The magnetic trip of a 2 A breaker needs an outer path for its flux. The same part carries current from the fixed contact to the coil and ends the arc chamber.

x is measured forward from the rail's face, y up from the case's lower end, z from the pole's middle.
- Coil axis: upright at x = 36. The bobbin stands between y = 24 and 41, and its flanges reach back to x = 28.7. Its 8.2 mm tail continues below.
- Fixed core: its 4.4 mm neck spans y = 41 to 42.1 and must be held firmly.
- Plunger: 6 mm in diameter, with a 3.5 mm gap, pulled at 940 ampere-turns.
- The contact's carrier, 6 mm wide, lies at y = 42 and ends at x = 33.
- The coil's 0.71 mm wire ends upright at x = 28, z = 6.35, between y = 34 and 38.
- The last splitter plate's front is at x = 26.3. A short arc burns from there to this part.
- Case limits: x = 40.5, z = ±6.1.
- 900,000 a year.

Flux, current and arc all meet here, so the part must be magnetic, conductive and easy to braze. A U of 1 mm DC01, 12 mm wide, does this. It comes from a progressive die and is copper plated.

- **Flux:** 940 ampere-turns across 3.5 mm give 0.34 T. Over the plunger's 28.3 mm² and the back's 12 mm², that is 0.8 T in the back, well below saturation at about 1.5 T even with some leakage.
- **Forks:** both arms are slotted from the front, so the finished coil group slides in sideways. The upper slot is 4.3 mm wide and grips the 4.4 mm neck by pressing. The lower one is 8.3 mm and clears the bobbin's tail.
- **Back:** it lies at x = 27.5 to 28.5. That leaves 0.2 mm to the bobbin and 1.2 mm to the last splitter plate for the final short arc.
- **Joints:** the upper arm is a flat seat for the contact's carrier. The back's edge at z = 6 meets the coil's wire, which is brazed along it.

CAD program (FreeCAD, mm):

```python
"""Yoke."""

import FreeCAD as App
import Part
from FreeCAD import Vector

PLAY = 0.1
BEND_R = 1
STRIPS = {
    "yoke": ([(40.4, 41.5), (28, 41.5), (28, 23.5), (40.4, 23.5)], 1, 12)}
COIL_AT = Vector(36, 24)
BOBBIN_D = 8.2
FORKS = (4.3, BOBBIN_D + PLAY)  # the upper one is 0.1 tight on the fixed core's neck


def rounded_block(x1, x2, y1, y2, width, radius):
    """Box centred on z = 0, with the two edges that run along z at x1 rounded."""
    box = Part.makeBox(x2 - x1, y2 - y1, width, Vector(x1, y1, -width / 2))
    corners = [e for e in box.Edges
               if abs(e.CenterOfMass.x - x1) < 1e-6 and abs(e.CenterOfMass.z) < 1e-6]
    return box.makeFillet(radius, corners)


def strip(line, t, width):
    """U-shaped strip, open towards +x."""
    end, top = line[0]
    web, bottom = line[2]
    outside = rounded_block(web - t / 2, end, bottom - t / 2, top + t / 2, width, BEND_R + t)
    inside = rounded_block(web + t / 2, end + 1, bottom + t / 2, top - t / 2, width + 2, BEND_R)
    return outside.cut(inside)


def fork(x, y, width):
    """Slot from the coil's axis out past the end of the leg at y."""
    r = width / 2
    arc = Part.Arc(Vector(COIL_AT.x, y - 1, -r),
                   Vector(COIL_AT.x - r, y - 1, 0),
                   Vector(COIL_AT.x, y - 1, r)).toShape()
    sides = Part.makePolygon([
        Vector(COIL_AT.x, y - 1, r),
        Vector(x + 1, y - 1, r),
        Vector(x + 1, y - 1, -r),
        Vector(COIL_AT.x, y - 1, -r)])
    return Part.Face(Part.Wire([arc] + sides.Edges)).extrude(Vector(0, 2, 0))


part = strip(*STRIPS["yoke"])
for (x, y), width in zip(STRIPS["yoke"][0][::3], FORKS):  # forks for core and bobbin
    part = part.cut(fork(x, y, width))

result = part
Part.show(result)
```
